- Closes a robot vacuum's dust bin. The owner lifts the full bin out by this lid, then opens it to empty it.
- Datum: middle of the bin's front face, at the rim's top; y back, z up.
- Bin: 174 × 88 mm, corners 5 mm, with a flange 1.4 mm wider all round.
- Hinges: axis at y 92.4, z 0. The bin's knuckles fill x 61 to 68 on both sides and hold 2 mm pins that stick out to about x 74. In the robot the lid opens 84°, until its corners meet the bay; with the bin out, it swings right back.
- Catch pad on the bin: 12 mm wide, mid-front, standing out 1.3 mm, lower edge at z −8.5.
- Foam gasket, glued under this lid's flange and squeezed to 1 mm on the rim.
- The robot's own lid is 9 mm above the rim.
- Lifting takes about 10 N, including the pull that frees the bin from its bay.
- The owner should see how full it is. It gets washed.
- 500,000 a year.

The owner wants to see the dust, so the lid is clear polycarbonate, which is also tough enough for a snap catch. It is injection moulded with walls mostly 2.2 mm thick.

There are only 9 mm above the rim and no room for a handle. Two finger wells, 22 × 26 mm and 11 mm deep, go down into the bin instead. The top around them rises to 8 mm and adds some room for dust. A flat flange, 1 mm above the rim, presses on the gasket.

Knuckles outside the bin's own take the pins in 2.2 mm holes, so the lid turns on them.

One arm at the front hooks 0.8 mm under the pad. It is 9.5 mm long and about 1.3 mm thick, so opening strains it by 1.5 × 1.3 × 0.8 / 9.5² = 1.7%, which polycarbonate stands. When the bin is lifted, the catch carries roughly 4 of the 10 N. It is square so that it doesn't slip, but it doesn't pull the lid onto the gasket either: the owner has to press the lid fully home.

CAD program (CadQuery, mm):

```python
"""Bin lid. The brief's datum lies at (0, -26, 70) here; y runs back and z up, as there."""

import math
import cadquery as cq

DRAFT = 1
SHUT_OFF = 3
PIN_D = 2
BIN = (-87, 87, -26, 62)
BIN_TOP = 70
BIN_LID_TOP = 78
BIN_WALL = 2.2
BIN_GRIPS = [(s * 25, 26) for s in (-1, 1)]
BIN_HINGE = (66.4, 70)
KNUCKLE_X = 68
KNUCKLE_W = 6
KNUCKLE_R = 2.6
BIN_CATCH_W = 12
BIN_CATCH_Z = 61.5
BIN_BARB = 1
GASKET_GAP = 1


def tan(degrees):
    return math.tan(math.radians(degrees))


def block(width, depth, corner, z0, z1, draft=DRAFT):
    """A rounded rectangle at z0, drawn to z1 and narrowing by the draft."""
    inset = abs(z1 - z0) * tan(draft)
    start = cq.Sketch().rect(width, depth).vertices().fillet(corner)
    end = cq.Sketch().rect(width - 2 * inset, depth - 2 * inset).vertices().fillet(corner - inset)
    return (
        cq.Workplane("XY")
        .placeSketch(start, end.moved(cq.Location(cq.Vector(0, 0, z1 - z0))))
        .loft(ruled=True)
        .translate((0, 0, z0))
    )


def rib(width, y0, y1, z0, z1, draft=DRAFT):
    """A square-cornered block, of that size at z0."""
    inset = abs(z1 - z0) * tan(draft)
    return (
        cq.Workplane("XY", origin=(0, (y0 + y1) / 2, z0))
        .rect(width, y1 - y0)
        .workplane(offset=z1 - z0)
        .rect(width - 2 * inset, y1 - y0 - 2 * inset)
        .loft(ruled=True)
    )


def level_edges(shape, *heights):
    return shape.edges().filter(
        lambda e: any(all(abs(p.z - z) < 0.001 for p in (e.startPoint(), e.Center())) for z in heights)
    )


def hook(foot, catch, width, thick, barb):
    """A snap arm from z = foot whose barb, on its face at y = 0, points to -y and bears at z = catch. The face leans back toward the foot, for the mould's halves shut on it."""
    tip, lean, root = catch - 2.5, (foot - catch) * tan(0.6), (foot - catch) * tan(SHUT_OFF)
    side = (
        cq.Workplane("YZ")
        .polyline([
            (root, foot),
            (root + thick + lean, foot),
            (thick, tip),
            (0.5, tip),
            (-barb, catch - 0.4),
            (-barb, catch),
            (0, catch),
        ])
        .close()
        .extrude(width, both=True)
    )
    return side.intersect(rib(width, -10, 10, foot, tip))


def barb_way(foot, catch, end, width, barb):
    """The room that the mould's steel takes on its way from z = end to the barb of such an arm."""
    return rib(width - 2 * (foot - catch) * tan(DRAFT), -barb, 0, catch, end, -SHUT_OFF)


BIN_FLANGE, LID_SEAT, BIN_CORNER = 1.4, BIN_TOP + GASKET_GAP, BIN_WALL / 2
GRIP_DEEP, GRIP_WALL = 11, 1.8  # the lid's finger wells


def knuckles(x0, x1, z0, z1):
    """One knuckle of each hinge, with its web to the flange between two heights."""
    y, z = BIN_HINGE
    r = KNUCKLE_R
    return (
        cq.Workplane("YZ")
        .workplane(offset=x0)
        .moveTo(y, z1)
        .threePointArc((y + r * math.sqrt(0.5), z - r * math.sqrt(0.5)), (y - r, z))
        .lineTo(y - r, z0)
        .lineTo(BIN[3] + 1, z0)
        .lineTo(BIN[3] + 1, z1)
        .close()
        .extrude(x1 - x0)
        .faces(">X")
        .workplane(origin=(x1, y, z))
        .cskHole(PIN_D + 0.2, PIN_D + 0.8, 90)
        .mirror("YZ", union=True)
    )


def on_catch(shape):
    return shape.rotate((0, 0, 0), (0, 0, 1), 180).translate((0, BIN[2] - BIN_FLANGE - 0.1, 0))


def finger_well(x, y, wall=0):
    return block(
        22 + 2 * wall, 26 + 2 * wall, 7.5 + wall, BIN_LID_TOP - wall, BIN_LID_TOP - GRIP_DEEP - wall, 3
    ).translate((x, y, 0))


top = LID_SEAT + BIN_WALL
width, depth, middle = BIN[1] - BIN[0], BIN[3] - BIN[2], (BIN[2] + BIN[3]) / 2

lid = (
    cq.Workplane("XY", origin=(0, middle, LID_SEAT))
    .box(width + 2 * BIN_FLANGE, depth + 2 * BIN_FLANGE, BIN_WALL, centered=(True, True, False))
    .edges("|Z")
    .fillet(5 + BIN_FLANGE)
    .union(block(width - 2, depth - 2, 4, top, BIN_LID_TOP, 8).translate((0, middle, 0)))
    .cut(block(width - 5.6, depth - 5.6, 2.2, LID_SEAT, BIN_LID_TOP - BIN_WALL, 8).translate((0, middle, 0)))
)
for x, y in BIN_GRIPS:
    lid = lid.union(finger_well(x, y, GRIP_WALL)).cut(finger_well(x, y))

lid = level_edges(lid, BIN_LID_TOP, BIN_LID_TOP - GRIP_DEEP - GRIP_WALL).fillet(BIN_CORNER + GRIP_WALL)
lid = level_edges(lid, BIN_LID_TOP - BIN_WALL, BIN_LID_TOP - GRIP_DEEP).fillet(BIN_CORNER)
lid = lid.edges(
    cq.selectors.BoxSelector((BIN[0], BIN[2], top - 0.1), (BIN[1], BIN[3], top + 0.1), boundingbox=True)
).fillet(BIN_CORNER)

lid = lid.union(knuckles(KNUCKLE_X + 0.2, KNUCKLE_X + KNUCKLE_W, LID_SEAT, BIN_HINGE[1] + KNUCKLE_R))

# one catch; a thumb under its tip frees it with about 10 N
catch_root = cq.Workplane("XY", origin=(0, 0.5, LID_SEAT)).box(
    BIN_CATCH_W + 8, 3, BIN_WALL, centered=(True, True, False)
)
lid = (
    lid.union(on_catch(catch_root))
    .union(on_catch(hook(LID_SEAT, BIN_CATCH_Z, BIN_CATCH_W, 1.2, BIN_BARB)))
    .cut(on_catch(barb_way(LID_SEAT, BIN_CATCH_Z, top + BIN_CORNER, BIN_CATCH_W, BIN_BARB)))
)

result = lid
```
